This is the jib's track, 20 a year, along which a trolley carries 1.14 kN by hand between 1,800 and 5,050 mm from the jib's pivot; the trolley has 50 mm wheels running 17 to 33 mm either side of the middle, and a 12.7 mm plate that hangs down between them. Measured from the pivot and from the track's underside, two M12 bolts at 110 and 220 mm, 100 mm up, hold it between cheeks 80.2 mm apart, and M10 stop bolts cross it at 1,662 and 5,188 mm, 47 mm up. Three ties hold it from above at 1,400, 2,900 and 4,400 mm, each through lugs with four M10 screws on 70 x 44 mm into a 110 x 63 x 12.7 mm nut plate inside the track, in a dry, dusty hall.

The trolley needs two running faces, a slot between them and shelter from dust, and the ties need a closed space for their nut plates. An extruded crane track in 6063 gives all of that, so the piece is only sawn to 5,200 mm and drilled.

The section is 80 x 140 mm with 5 mm walls. The lower chamber is 70 mm wide and 51 mm high, which leaves a 50 mm wheel 1 mm of play above. The wheels run on 8 mm lips either side of a 30 mm slot. The upper chamber, 66 mm high, takes the nut plates under a 10 mm roof.

The worst bending is at the last tie, with the load at full reach: 1,138 N x 650 mm = 740 N m. Across the screw holes there this gives about 10 MPa. The stop bolts' holes are 10.2 mm, a close fit, because those bolts take the trolley's knocks across their shank. The M12 bolts' holes are 13 mm, the fine series of ISO 273, and the lug screws' holes are 11 mm, its medium series.

CAD program (build123d, mm):

```python
"""Rail."""

from build123d import *

CLEAR = {3: 3.4, 4: 4.5, 5: 5.5, 6: 6.6, 8: 9, 10: 11, 12: 13}  # ISO 273
SNUG = {8: 8.2, 10: 10.2, 12: 12.2}  # for bolts that carry across their shank
REACH = 4800
RUN = (-3000, 250)
RAIL_FROM = 45
RAIL_L = 5200
RAIL_W, RAIL_H, RAIL_WALL, RAIL_LIP, RAIL_SLOT, RAIL_TRACK, RAIL_ROOF = 80, 140, 5, 8, 30, 59, 10
RAIL_BOLTS, RAIL_BOLT_Z, RAIL_STOP_Z = (110, 220), 100, 47
TROLLEY_L = 220
BUMPER = (20, 20, 2, 6, 18)  # rubber, its length, its plate, the stud and its length
STOP_D = 16
RAIL_STOPS = [REACH + run + s * (TROLLEY_L / 2 + BUMPER[1] + STOP_D / 2) for run, s in zip(RUN, (-1, 1))]
LUG_SCREW_X = 35
LUG_SCREW_Y = 22
TIES = [(4400, 25), (2900, 75), (1400, 130)]  # where each meets the rail, from the pivot; the second number places its other end and isn't used here
X, Y, Z = Vector(1, 0, 0), Vector(0, 1, 0), Vector(0, 0, 1)


def place(origin, z=Z, x=None):
    """The place whose z axis points along z."""
    if x is None:
        x = Y if abs(z.X) > 0.9 else X - z * X.dot(z)
    return Location(Plane(origin=origin, z_dir=z, x_dir=x))


def half_section(points):
    """A face from (diameter, height) corners; a third number chamfers that corner."""
    corners, out = [Vector(p[0] / 2, p[1]) for p in points], []
    for k, (corner, point) in enumerate(zip(corners, points)):
        near = (corners[k - 1], corners[(k + 1) % len(corners)])
        out += [corner + (n - corner).normalized() * point[2] for n in near] if len(point) > 2 else [corner]
    face = Face(Wire.make_polygon(out))
    return face if face.normal_at().Z > 0 else -face


class Cut(BasePartObject):
    """A round cut into the piece along -z."""

    def __init__(self, *points):
        outline = half_section([(0, 0), *points])
        super().__init__(Solid.revolve(Plane.XZ * outline, 360, Axis.Z), mode=Mode.SUBTRACT)


class Bored(Cut):
    def __init__(self, d, depth, lead_in=0):
        mouth = [(d + 2 * lead_in, 0), (d, -lead_in)] if lead_in else [(d, 0)]
        super().__init__(*mouth, (d, -depth), (0, -depth))


RAIL_CROSS_HOLES = [(CLEAR[12], x, RAIL_BOLT_Z) for x in RAIL_BOLTS] + [(SNUG[10], x, RAIL_STOP_Z) for x in RAIL_STOPS]
LUG_SCREWS = [(i * LUG_SCREW_X, j * LUG_SCREW_Y) for i in (-1, 1) for j in (-1, 1)]
RAIL_TOP_HOLES = [(x + dx, y) for x, _ in TIES for dx, y in LUG_SCREWS]


def rail_section():
    inside, base = RAIL_W - 2 * RAIL_WALL, (Align.CENTER, Align.MIN)
    with BuildSketch() as section:
        RectangleRounded(RAIL_W, RAIL_H, 3, align=base)
        Rectangle(RAIL_SLOT, RAIL_LIP, align=base, mode=Mode.SUBTRACT)
        with Locations((0, RAIL_LIP)):
            RectangleRounded(inside, RAIL_TRACK - RAIL_LIP, 1, align=base, mode=Mode.SUBTRACT)
        with Locations((0, RAIL_TRACK + RAIL_WALL)):
            RectangleRounded(inside, RAIL_H - RAIL_ROOF - RAIL_TRACK - RAIL_WALL, 3, align=base, mode=Mode.SUBTRACT)
    return section.sketch


with BuildPart() as rail:
    with BuildSketch(Plane.YZ.offset(RAIL_FROM)):
        add(rail_section())
    extrude(amount=RAIL_L)
    for d, x, z in RAIL_CROSS_HOLES:
        with Locations(place((x, RAIL_W / 2, z), Y)):
            Bored(d, RAIL_W)
    with Locations(*[(*p, RAIL_H) for p in RAIL_TOP_HOLES]):
        Bored(CLEAR[10], RAIL_ROOF)

result = rail.part
```
